An air cylinder pushes on the tail of a lifting arm through a loose ground pin. The pin needs something at each end to keep it from creeping out as the arm swings.

- Pin: 20 mm across and 90 long, ends flush with the outer faces of the two tail plates.
- Each plate has three M5 threads on a 23 mm radius round the pin, at 30, 150 and 270 degrees. Its edge is rounded to 36 round the same centre.
- The cylinder's 8 kN acts across the pin. Along it there is only creep; allow 200 N.
- The pin may turn a little in its holes.
- It must come off with hand tools when the cylinder is serviced.

120 a year; indoors, near people's sleeves and hoses.

Almost nothing pushes this part outward, so a thin cover over the pin's end is enough. It is a disc of 3 mm S235, laser-cut, tumbled to take the burrs off and zinc-plated.

It bolts to the tail plate and not to the pin. A single screw in the pin's end could work loose as the pin turns; three screws in the plate do not feel that motion. They share 200 N, or 67 N each.

The holes are 5.5 on the given 23 mm radius. With a diameter of 64 the disc keeps 6 mm of metal outside them, and stays 4 mm inside the plate's rounded edge, so no rim stands out to catch a hose. It has no front or back, and both ends use the same piece.

CAD program (CadQuery, mm):

```python
"""Tail cap."""

import cadquery as cq

CLEAR = {4: 4.5, 5: 5.5, 6: 6.6, 8: 9, 10: 11, 12: 13.5, 16: 17.5}
TAIL_CAP, TAIL_CAP_SCREW = (64, 3), 23

result = (
    cq.Workplane("XY")
    .circle(TAIL_CAP[0] / 2)
    .extrude(TAIL_CAP[1])
    .polarArray(TAIL_CAP_SCREW, 30, 360, 3)
    .circle(CLEAR[5] / 2)
    .cutThruAll()
)
```
